This is the gripper's root: it joins the whole gripper to the wrist and holds the drive for both jaws.

Datum: the middle of the jaw worm, x forward along it, z square to the two cheek plates. The wrist's flange is at x = −60: 88 mm across, with a 50 mm recess 10 mm deep and four M6 threads on a 72 mm circle, at y ±18, z ±31.2. The motor bolts on from behind at that same plane, with a 23 mm pilot, M3 screws 28 × 28 mm apart and a flange 34 mm square.

The worm's rear bearing, a 71902 (15 × 28 × 7), stands from x = −32 to −25. Worm wheels 56.2 mm across turn at x = 0, y ±36.8, and should be shielded at the back and outside. The cheeks lie on z = ±16.5, are 8 mm thick, and have M6 countersunk holes at x = −40, y ±28.

Loads: 5 kg held 427 mm ahead of the flange, and 2.6 kN of worm thrust. Eight a year.

Motor, worm bearing and wrist must share one axis, so I put all three fits in one piece, milled from 6061.

At the rear is a round flange, 88 mm across and 10 mm thick. A 3 mm spigot centres it in the wrist, with a 36 mm square opening for the motor's flange. The flange's 6.6 mm holes lie outside the cheeks, so its screws can be reached with the gripper assembled. The payload's moment there is only 5 × 9.81 × 0.427 = 21 N·m.

Ahead of the flange the body is 33 mm high and fills the space between the cheeks, which screw to M6 threads 10 mm deep. The bearing's 28 mm seat opens forward, and a shoulder behind it takes the thrust.

Two horns reach forward round the wheels. Their recesses are 57 mm wide, so each wheel has 0.4 mm of room. A 3 mm wall remains outside as the shield.

CAD program (build123d, mm):

```python
"""Gripper base."""

import math
from collections import namedtuple
from functools import cache
from build123d import *

def polar(radius, angle):
    return radius * math.cos(math.radians(angle)), radius * math.sin(math.radians(angle))


def worm_radius(module):
    return module / 2 / math.sin(math.radians(LEAD_ANGLE))


def wheel_radius(module, teeth):
    return module * teeth / 2 / math.cos(math.radians(LEAD_ANGLE))


PLAY = 0.05
LEAD_IN = 0.5
COARSE = {3: 0.5, 4: 0.7, 5: 0.8, 6: 1.0, 8: 1.25, 10: 1.5, 12: 1.5, 16: 1.5}  # M12 and M16 are the fine threads of cable glands
CLEAR = {3: 3.4, 4: 4.5, 5: 5.5, 6: 6.6, 8: 9, 10: 11}
LEAD_ANGLE = 4.9
SMALL_MODULE = 2
JAW_TEETH = 25
SMALL_WORM_IN = 25
SMALL_MOTOR_HOLES = 14
RING_D = 88
TOOL_PCD = 72
TOOL_PILOT = 50
BASE_REAR = -60
CHEEK_Z = 16.5
OUTER_PIVOT = (0, wheel_radius(SMALL_MODULE, JAW_TEETH) + worm_radius(SMALL_MODULE))
BASE_SCREWS = [(-40, -28), (-40, 28)]
TOOL_SCREWS = [polar(TOOL_PCD / 2, a) for a in (60, 120, 240, 300)]
AXES = {"X": Vector(1, 0, 0), "Y": Vector(0, 1, 0), "Z": Vector(0, 0, 1)}
CUT = Mode.SUBTRACT


def way(side):
    return AXES[side[1]] * (1 if side[0] == "+" else -1)


def axis(point, side, turn=0):
    """A place whose z points out of that side."""
    return Location(Plane(point, x_dir=AXES["Y" if side[1] == "X" else "X"], z_dir=way(side))) * Rot(0, 0, turn)


def on(name, level, sketch):
    """Lays a sketch drawn in (y, z), (x, z) or (x, y) square to an axis, to be extruded along it."""
    face = sketch.moved(Pos(AXES[name] * level) * Location({"X": Plane.YZ, "Y": Plane.XZ, "Z": Plane.XY}[name]))
    return face if face.normal_at().dot(AXES[name]) > 0 else -face


def outline(*corners):
    """A polygon; a corner (x, y, r) is rounded."""
    points, ends, edges = [Vector(*c[:2]) for c in corners], [], []
    for k, (corner, p) in enumerate(zip(corners, points)):
        a, b = (points[k - 1] - p).normalized(), (points[(k + 1) % len(points)] - p).normalized()
        radius, half = corner[2] if len(corner) > 2 else 0, math.radians(a.get_angle(b)) / 2
        ends.append((p + a * radius / math.tan(half), p + (a + b).normalized() * (radius / math.sin(half) - radius), p + b * radius / math.tan(half)) if radius else (p,))
    for here, there in zip(ends, ends[1:] + ends[:1]):
        edges += [Edge.make_three_point_arc(*here)] if len(here) > 1 else []
        edges += [Edge.make_line(here[-1], there[0])] if (here[-1] - there[0]).length > 1e-6 else []
    return Face(Wire(edges))


def tangents(circles):
    """For circles (x, y, r) in anticlockwise order: the angles at which a belt meets and leaves each."""
    leave = [math.atan2(y1 - y0, x1 - x0) - math.acos((r0 - r1) / math.hypot(x1 - x0, y1 - y0)) for (x0, y0, r0), (x1, y1, r1) in zip(circles, circles[1:] + circles[:1])]
    return [(a, a + (b - a) % math.tau) for a, b in zip(leave[-1:] + leave, leave)]


def around(*circles):
    """The outline round circles (x, y, r) in anticlockwise order; r = 0 is a corner."""
    arcs = [[Vector(x + r * math.cos(t), y + r * math.sin(t)) for t in (a, (a + b) / 2, b)] for (x, y, r), (a, b) in zip(circles, tangents(circles))]
    edges = []
    for circle, here, there in zip(circles, arcs, arcs[1:] + arcs[:1]):
        edges += ([Edge.make_three_point_arc(*here)] if circle[2] else []) + [Edge.make_line(here[2], there[0])]
    return Face(Wire(edges))


def rect(x0, x1, y0, y1, r=0):
    return outline((x0, y0, r), (x1, y0, r), (x1, y1, r), (x0, y1, r))


def square(side, r=0, x=0, y=0):
    return rect(x - side / 2, x + side / 2, y - side / 2, y + side / 2, r)


def disc(d, x=0, y=0):
    return Face(Wire.make_circle(d / 2, Plane((x, y, 0))))


def slot(a, b, width):
    return around((*a, width / 2), (*b, width / 2))


def section(*points, edge=LEAD_IN):
    """The half section of a round piece from (diameter, z) points, with its outer corners chamfered."""
    points, out = [Vector(d / 2, z) for d, z in points], []
    sense = sum(p.cross(q).Z for p, q in zip(points, points[1:] + points[:1]))
    for k, p in enumerate(points):
        a, b = points[k - 1] - p, points[(k + 1) % len(points)] - p
        outer = edge and p.X > 0 and abs(a.dot(b)) < 1e-6 and b.cross(a).Z * sense > 0 and min(a.length, b.length) > 2.2 * edge
        out += [p + a.normalized() * edge, p + b.normalized() * edge] if outer else [p]
    return Face(Wire.make_polygon([(p.X, 0, p.Y) for p in out]))


Hole = namedtuple("Hole", "kind side point profile")  # kind: plain, fit or tap; profile: (diameter, depth) from the mouth down
hole_table = []


def holes(side, points, *profile, kind="plain"):
    hole_table.extend(Hole(kind, side, tuple(p), profile) for p in points)
    tool = Solid.revolve(section((0, 0), *[(d, -depth) for d, depth in profile], (0, -profile[-1][1]), edge=0), 360, Axis.Z)
    add([tool.moved(axis(p, side)) for p in points], mode=CUT)


def drill(side, points, d, depth):
    holes(side, points, (d, 0), (d, depth))


def seat(side, points, d, depth):
    """A bore with a lead-in."""
    holes(side, points, (d + 2 * LEAD_IN, 0), (d, LEAD_IN), (d, depth), kind="fit")


def tap(side, points, m, depth):
    """A blind tapped hole, drilled three pitches deeper."""
    core = round(m - COARSE[m], 1)
    holes(side, points, (m, 0), (m, depth), (core, depth), (core, depth + 3 * COARSE[m]), kind="tap")


def clear(side, points, m, depth):
    drill(side, points, CLEAR[m], depth)


def corners(half, z, x=0, y=0):
    return [(x + u, y + v, z) for u in (-half, half) for v in (-half, half)]


@cache
def make_gripper_base():
    flange, wide = BASE_REAR + 10, OUTER_PIVOT[1] + 31.5
    with BuildPart() as base:
        extrude(on("Z", -CHEEK_Z, outline((flange, -RING_D / 2 - 4), (-22, -wide, 20), (8, -wide, 1), (8, -OUTER_PIVOT[1]), (-SMALL_WORM_IN, -OUTER_PIVOT[1]), (-SMALL_WORM_IN, OUTER_PIVOT[1]), (8, OUTER_PIVOT[1]),
                                          (8, wide, 1), (-22, wide, 20), (flange, RING_D / 2 + 4))), 2 * CHEEK_Z)
        for y in (-OUTER_PIVOT[1], OUTER_PIVOT[1]):
            extrude(on("Z", -CHEEK_Z, slot((0, y), (10, y), 57)), 2 * CHEEK_Z, mode=CUT)
        extrude(on("X", BASE_REAR, disc(RING_D)), 10)
        extrude(on("X", BASE_REAR - 3, disc(TOOL_PILOT - PLAY) - square(36, 5.5)), 3)
        seat("+X", [(-SMALL_WORM_IN, 0, 0)], 28, 7)  # 71902
        drill("+X", [(-SMALL_WORM_IN, 0, 0)], 23, -SMALL_WORM_IN - BASE_REAR)
        clear("+X", [(flange, *p) for p in TOOL_SCREWS], 6, 10)
        tap("-X", [(BASE_REAR, y, z) for y, z, _ in corners(SMALL_MOTOR_HOLES, 0)], 3, 7)
        for side, z in (("+Z", CHEEK_Z), ("-Z", -CHEEK_Z)):
            tap(side, [(*p, z) for p in BASE_SCREWS], 6, 10)
    return base.part


result = make_gripper_base()
```
